A lead screw of 8 x 1.5 mm moves this part to and fro, and the part pulls or pushes a rod that lifts the end of a rescue robot. Seen along the screw and measured from its axis, a hardened 6 mm guide rod lies at (-8, 9.5) mm, and the rod's ball stud, with an M4 thread 8 mm long, at (-18.5, 5) mm. The stud carries up to 190 N. Travel is 44.5 mm, between two walls 67.5 mm apart, which should also end the movement if the control fails. Left and right drives are mirrored. Lithium grease is available, dust is present, and 12 are needed a year.

The part is nut and plain bearing in one, so I mill it from phosphor bronze, which runs well on steel. All three holes are made in one set-up, because screw and guide must be parallel.

The load pulls 19 mm beside the screw, and 190 N tips the slider with about 3,600 N mm. The guide takes this as a couple. With 21 mm of length, each end presses with at least 173 N, and at a friction of 0.17 at least 59 N is lost. The pressure spreads inward from the ends and the friction tips the slider further, so I allow for losing a third of the screw's push. By the same simple sum, a guide only 12 mm long would lose at least 103 N.

The walls leave 67.5 - 44.5 = 23 mm for the slider, so 21 mm also makes it the end stop, with 2 mm to spare in all. The nut and stud portions are 12 mm long. The body is symmetrical about its middle, so it serves the other side turned over.

CAD program (FreeCAD, mm):

```python
"""Slider."""

import math
import FreeCAD as App
import Part
from FreeCAD import Vector

RUN = 0.05
HORN_Y = 10
HORN_PIN_END = 10
ROD_Y = HORN_Y + HORN_PIN_END / 2
BALL_Z = 24
SCREW_Y = 33.5
SCREW_Z = 19
SCREW_D = 8
GUIDE_Y = 25.5
GUIDE_Z = 28.5
GUIDE_D = 6
SLIDER_L, NUT_L, SLIDER_R, NUT_R = 21, 12, 4.5, 6.5  # on its guide and on its screw; the long part is the end stop and meets a wall at each end of the movement


def polar(r, degrees):
    return r * math.cos(math.radians(degrees)), r * math.sin(math.radians(degrees))


def normals(wheels):
    """For a band laid anticlockwise round wheels (x, y, r): which way each straight run faces."""
    return [math.degrees(math.atan2(b[1] - a[1], b[0] - a[0]) - math.acos((a[2] - b[2]) / math.dist(a[:2], b[:2]))) for a, b in zip(wheels, wheels[1:] + wheels[:1])]


def rim(wheel, degrees):
    return Vector(wheel[0], wheel[1], 0) + Vector(*polar(wheel[2], degrees), 0)


def make_slider():
    """The lead screw's nut, greased with lithium grease like its guide. The screw's axis stands at x = 33.5, y = 19, and z = 0 is the middle of the length; it serves both sides, turned over"""
    screw = (SCREW_Y, SCREW_Z, NUT_R)
    guide = (GUIDE_Y, GUIDE_Z, SLIDER_R)
    rod = (ROD_Y, BALL_Z, SLIDER_R)
    wheels = [screw, guide, rod]
    ways = normals(wheels)
    edges = []
    for k, wheel in enumerate(wheels):
        on, off = ways[k - 1], ways[k]
        start, end = rim(wheel, on), rim(wheel, off)
        if wheel == guide:
            # the long guide cylinder rounds this corner
            centre = Vector(GUIDE_Y, GUIDE_Z, 0)
            edges.append(Part.LineSegment(start, centre).toShape())
            edges.append(Part.LineSegment(centre, end).toShape())
        else:
            edges.append(Part.Arc(start, rim(wheel, on + (off - on) % 360 / 2), end).toShape())
        edges.append(Part.LineSegment(end, rim(wheels[(k + 1) % len(wheels)], off)).toShape())
    web = Part.Face(Part.Wire(edges)).extrude(Vector(0, 0, NUT_L))
    web.translate(Vector(0, 0, -NUT_L / 2))

    slider = Part.makeCylinder(SLIDER_R, SLIDER_L, Vector(GUIDE_Y, GUIDE_Z, -SLIDER_L / 2)).fuse(web)
    for x, y, d in ((SCREW_Y, SCREW_Z, SCREW_D), (GUIDE_Y, GUIDE_Z, GUIDE_D + RUN), (ROD_Y, BALL_Z, 4)):
        slider = slider.cut(Part.makeCylinder(d / 2, SLIDER_L, Vector(x, y, -SLIDER_L / 2)))
    return slider


result = make_slider()
Part.show(result)
```
